In a resin-moulded motor stator, heat has to get from the iron core to the front flange. This piece bridges the space between them and is buried in the moulding.

Requirements, in mm, measured rearward from the joint face with the flange:
- The core, 76 across, starts at 13.5.
- The flange's spigot is 70.94 across and 6.5 long. A 71 x 1.5 O-ring lies round its root, in a space 74.6 across and 1.2 deep.
- The coils' ends reach 34.9 from the axis, inside the piece.
- The resin outside a 76 diameter is only 1.8 thick at the motor's corner channels, 1.2 at the tie screws' holes and 0.7 at the earth rod, which runs lengthwise beside the piece.
- Up to 97 W may pass.
- The bore locates the piece in the mould, and the resin must not let it slide out.
- 20,000 pieces are needed a year.

Resin at about 1.5 W/mK can't carry 97 W across this distance; aluminium conducts over a hundred times better. I turn the ring from 6063-T6 tube in one set-up, so that bore and outside run true.

It fills the room it has: 76 mm outside, like the core, 71 mm inside for the spigot, and 13.5 mm long. The wall of 2.5 mm gives 577 mm² of section. If all 97 W ran the full length, the drop would be 97 x 0.0135 / (200 x 0.000577) = 11 K.

The mouth opens to 74.6 mm over 1.2 mm for the O-ring, which leaves a 0.7 mm lip. Halfway along, a groove 2 mm wide and 0.5 mm deep lets the resin grip the ring lengthwise, while 2 mm of wall remains under it.

The part in CadQuery (millimetres):

```python
"""Heat ring. Its bore is the flange's register, which the mould's mandrel holds true to the stator's bore; the resin keys into its groove."""

import cadquery as cq

BODY_AT = 8.5
REGISTER_D = 71
GLAND_D = 74.6
GLAND_DEPTH = 1.2
GLAND_EDGE = 0.2
STACK_AT = 22
CORE_D = 76
HEAT_RING_L = STACK_AT - BODY_AT
HEAT_RING_GROOVE = (2, 0.5)


def register_profile(diameter, depth):
    """Half section of the gland and register that take a spigot, from the joint face at z = 0 inward."""
    r = diameter / 2
    return [(GLAND_D / 2, 0), (GLAND_D / 2, GLAND_DEPTH), (r + GLAND_EDGE, GLAND_DEPTH), (r, GLAND_DEPTH + GLAND_EDGE), (r, depth)]


def heat_ring_outside():
    r, (wide, deep) = CORE_D / 2, HEAT_RING_GROOVE
    start, end = (HEAT_RING_L - wide) / 2, (HEAT_RING_L + wide) / 2
    return [(r, 0), (r, start), (r - deep, start), (r - deep, end), (r, end), (r, HEAT_RING_L)]


points = heat_ring_outside() + register_profile(REGISTER_D, HEAT_RING_L)[::-1]

result = cq.Workplane("XZ").polyline(points).close().revolve(360, (0, 0, 0), (0, 1, 0))
```
